Upright plate of a patient lift, indoors. Millimetres; x from the centre line, heights above floor.

- Rear: two 20-wide guide rails, 790 long, x±45, centred at 1047, M5 every 60. Lift bracket: M8, x±13, 1454/1488. Lift stop: M6, x±22, 643.3.
- Front: two 20-wide rails, 324 long, at 850/966, M5 every 60. Beam 19×160 centred at 908: M8 at 871/913/941, dowels 5 at 833.5/927.
- Screw bearers: M5, x±148.5, 908/930. Handles: M6, x±115/148, 805/1432.
- Cable windows 56×146, R14: x±112, 1155/1325; 56×76, R14: x±112, 712. Chains: M4, x±94/110, 994.
- Covers: M4, x±125, 655/770/1040/1500; M5 in side edges, 700/1020/1250/1490.
- Boards: M3, 140×120 (3×3) at 1130, 102×51.2 at 1410. Controller: M4, 130×70 at 1290. Resistor: M4, x±65, 730.
- Hood inside: 327 wide, 617 to 1548.
- Load: 1,000 N down, 556 ahead of the beam's seat.
- 60 yearly.

Everything on the lift meets at this plate, so true seats matter more than its outline. It is laser-cut from 15.88 mm 6061 plate, 327 × 915 mm with 25 mm corners; only the seats are then milled and the holes drilled.

Each rail lies in a seat 1.5 mm deep. The first rail of a pair bears on a shoulder and sets the direction. The second has 2 mm of room on both sides and follows the first, so two shoulders never fight. Where front and rear seats cross, 12.9 mm of plate remains.

The beam gets a milled seat with two dowel holes. With both at 5.02 mm, the pins would have about 0.01 mm of play, and the spacing of holes made separately in beam and plate can differ by more. So only the lower hole is 5.02 mm and places the beam; the upper one is 5.2 mm and keeps it upright to about 0.1 mm over 93.5 mm. Its load tips it about its lower edge and pulls the top M8 screw with 556 N m × 113 / 21,843 mm² = 2.9 kN. These screws pass through from behind, as do the lift bracket's from the front, so the large threads lie in the thicker neighbours. The hood's M5 threads go into the plate's edges.

CAD program (CadQuery, mm):

```python
"""Carriage plate. Front face on y = 0, heights as in the product."""

import itertools
import cadquery as cq

INCH = 25.4
SIDES = {1: "left", -1: "right"}
THIN = 1.52
SLAB = 15.88
THICK = 19.05
PITCH = {3: 0.5, 4: 0.7, 5: 0.8, 6: 1, 8: 1.25, 10: 1.5, 12: 1.75}
TAP_DRILL = {3: 2.5, 4: 3.3, 5: 4.2, 6: 5, 8: 6.8, 10: 8.5, 12: 10.2}
CLEARANCE = {3: 3.4, 4: 4.5, 5: 5.5, 6: 6.6, 8: 9}
DOWEL_FIT = 0.02  # a dowel is pressed into a hole reamed so much under, and slips into one so much over
DOWEL_PLAY = 0.2  # where another dowel already places the piece, the hole is drilled so much over
LIFT_RANGE = (-290, 170)
WIDTH_RANGE = (-50, 20)
GUIDE_W = 20
GUIDE_PITCH = 60
BLOCK_L = 77.5
RAIL_SEAT, RAIL_ROOM = 1.5, 2  # each rail lies in a milled seat; the first of a pair bears on its shoulder, the second follows it
LIFT_RAIL_X, LIFT_RAIL_L, LIFT_RAIL_Z, LIFT_BLOCK_Z = 45, 790, 1047, (860, 1100)
ACTUATOR_Z = 420
ACTUATOR_SHUT = 730
ACTUATOR_STROKE = 500
ACTUATOR_LOWEST = ACTUATOR_Z + ACTUATOR_SHUT + (ACTUATOR_STROKE - LIFT_RANGE[1] + LIFT_RANGE[0]) / 2  # the lift works in the middle of the stroke
ROD_EYE_Z = ACTUATOR_LOWEST - LIFT_RANGE[0]
STOP_BAR, STOP_SCREW_X = (134, INCH, 0.625 * INCH), 22
STOP_BAR_Z = LIFT_BLOCK_Z[0] - BLOCK_L / 2 - LIFT_RANGE[1] - STOP_BAR[2] / 2
CHAIN_X = 102
CHAIN_END_Z = {"base": 920, "carriage": 980}
CHAIN_SCREWS = (8, 14)
CABINET_HALF = 165
CABINET_R = 25
CARRIAGE_HALF, CARRIAGE_LOW, CARRIAGE_TOP = CABINET_HALF - THIN - 0.05, 625, 1540
FRONT_PILLAR_X, UPPER_PILLAR_Z, LOWER_PILLAR_Z = 125, (1040, 1500), (655, 770)
HOOD_SCREW_Z = (700, 1020, 1250, 1490)
WINDOW = (56, 146)
WINDOW_R = 14
WINDOW_X = 112
WINDOW_Z = (1155, 1325)
HELPER_Z = (805, 1432)
HELPER_START = 100
HELPER_SCREWS = (15, 48)
POWER_Z, CONTROLLER_Z, LIFT_BOARD_Z, RESISTOR_Z, CONTROLLER_HOLES, RESISTOR_HOLES = 1130, 1290, 1410, 730, (130, 70), 130
DRIVE_HOLES = (102, 51.2)
POWER_HOLES = (140, 120, 3)
WIDTH_RAIL_Z, WIDTH_RAIL_L, SLIDER_X = (850, 966), 324, 104
LEAD_Z = 890
LUG = 30
SLIDER_H = 160
SLIDER_Z = sum(WIDTH_RAIL_Z) / 2
BEARER_X = SLIDER_X + WIDTH_RANGE[1] + LUG / 2
BEARER_W = 0.75 * INCH
BEARER_SCREWS = (18, 40)
BEAM_SCREW_Z = (871, 913, 941)
BEAM_DOWEL_Z, BEAM_DOWEL = (833.5, 927), 5


def grid(xs, zs):
    return list(itertools.product(*(v if isinstance(v, (tuple, list)) else (v,) for v in (xs, zs))))


def both(half, middle=0):
    return middle - half, middle + half


def bore(body, plane, points, d, depth):
    return body.cut(cq.Workplane(plane).pushPoints(points).circle(d / 2).extrude(-depth))


def tapped(body, plane, points, m, depth):
    """A blind thread with its tap drill three pitches deeper."""
    body = bore(body, plane, points, m, depth)
    return bore(body, plane, points, TAP_DRILL[m], depth + 3 * PITCH[m])


def easy(d):
    return round(d + DOWEL_FIT, 2)


def wide(d):
    return round(d + DOWEL_PLAY, 2)


def block(xs, ys, zs):
    return (
        cq.Workplane()
        .box(xs[1] - xs[0], ys[1] - ys[0], zs[1] - zs[0])
        .translate((sum(xs) / 2, sum(ys) / 2, sum(zs) / 2))
    )


def rounded(points, size, r, depth):
    return cq.Workplane("XZ").pushPoints(points).rect(*size).extrude(-depth).edges("|Y").fillet(r)


HEAD_SCREWS = grid(both(13), (-6, 28))
CHAIN_SPOTS = grid(both(CHAIN_SCREWS[0]), CHAIN_SCREWS[1])


def rail_holes(length):
    count = int((length - 14) // GUIDE_PITCH) + 1
    return [(k - (count - 1) / 2) * GUIDE_PITCH for k in range(count)]


def board_holes(spacing, z=0):
    """At the corners; with a third number, so many along each side."""
    count = spacing[2] if len(spacing) > 2 else 2
    xs, zs = ([span * (k / (count - 1) - 0.5) for k in range(count)] for span in spacing[:2])
    return grid(xs, [z + v for v in zs])


HELPER_SCREW_X = [side * (HELPER_START + x) for side in SIDES for x in HELPER_SCREWS]
BEARER_SCREW_SPOTS = grid(both(BEARER_X + BEARER_W / 2), [LEAD_Z + z for z in BEARER_SCREWS])
CARRIAGE_WINDOWS = grid(both(WINDOW_X), WINDOW_Z)
BEAM_SEAT = (THICK + 2 * RAIL_ROOM, SLIDER_H + 12)


def rail_seat(middle, shoulder):
    """The two edges of a rail's seat. shoulder: the side on which the rail bears, 0 on the rail that follows."""
    return [middle + side * (GUIDE_W / 2 + RAIL_ROOM * (side != shoulder)) for side in (-1, 1)]


plate = (
    rounded([(0, (CARRIAGE_LOW + CARRIAGE_TOP) / 2)], (2 * CARRIAGE_HALF, CARRIAGE_TOP - CARRIAGE_LOW), CABINET_R, SLAB)
    .cut(rounded(CARRIAGE_WINDOWS, WINDOW, WINDOW_R, SLAB))
    .cut(rounded(grid(both(WINDOW_X), 712), (WINDOW[0], 76), WINDOW_R, SLAB))
)
for x, z, shoulder in zip(both(LIFT_RAIL_X), WIDTH_RAIL_Z, (1, 0)):
    plate = plate.cut(block(rail_seat(x, shoulder), (SLAB - RAIL_SEAT, SLAB), (CARRIAGE_LOW, CARRIAGE_TOP)))
    plate = plate.cut(block(both(CARRIAGE_HALF), (0, RAIL_SEAT), rail_seat(z, -shoulder)))
plate = plate.cut(rounded([(0, SLIDER_Z)], BEAM_SEAT, 6.5, RAIL_SEAT))

seat = cq.Plane.named("XZ", (0, RAIL_SEAT, 0))
for z, size in zip(BEAM_DOWEL_Z, (easy, wide)):  # the lower dowel places the beam, the upper one keeps it upright
    plate = bore(plate, seat, [(0, z)], size(BEAM_DOWEL), 9)

plate = bore(plate, "XZ", [(x + px, CHAIN_END_Z["carriage"] + pz) for x in both(CHAIN_X) for px, pz in CHAIN_SPOTS], 4, SLAB)
plate = bore(plate, "XZ", grid(both(LIFT_RAIL_X), [LIFT_RAIL_Z + z for z in rail_holes(LIFT_RAIL_L)]), 5, SLAB)
plate = bore(plate, "XZ", grid(rail_holes(WIDTH_RAIL_L), WIDTH_RAIL_Z), 5, SLAB)
plate = bore(plate, "XZ", BEARER_SCREW_SPOTS, CLEARANCE[5], SLAB)
plate = bore(plate, "XZ", grid(HELPER_SCREW_X, HELPER_Z) + grid(both(STOP_SCREW_X), STOP_BAR_Z), 6, SLAB)
plate = bore(
    plate,
    "XZ",
    grid(both(FRONT_PILLAR_X), UPPER_PILLAR_Z + LOWER_PILLAR_Z)
    + board_holes(CONTROLLER_HOLES, CONTROLLER_Z)
    + grid(both(RESISTOR_HOLES / 2), RESISTOR_Z),
    4,
    SLAB,
)
plate = tapped(plate, "XZ", board_holes(POWER_HOLES, POWER_Z) + board_holes(DRIVE_HOLES, LIFT_BOARD_Z), 3, 8)
plate = bore(plate, "XZ", grid(0, BEAM_SCREW_Z) + [(x, ROD_EYE_Z + z) for x, z in HEAD_SCREWS], CLEARANCE[8], SLAB)
for side in SIDES:
    edge = cq.Plane(origin=(side * CARRIAGE_HALF, SLAB / 2, 0), xDir=(0, side, 0), normal=(side, 0, 0))
    plate = tapped(plate, edge, grid(0, HOOD_SCREW_Z), 5, 11)

result = plate
```
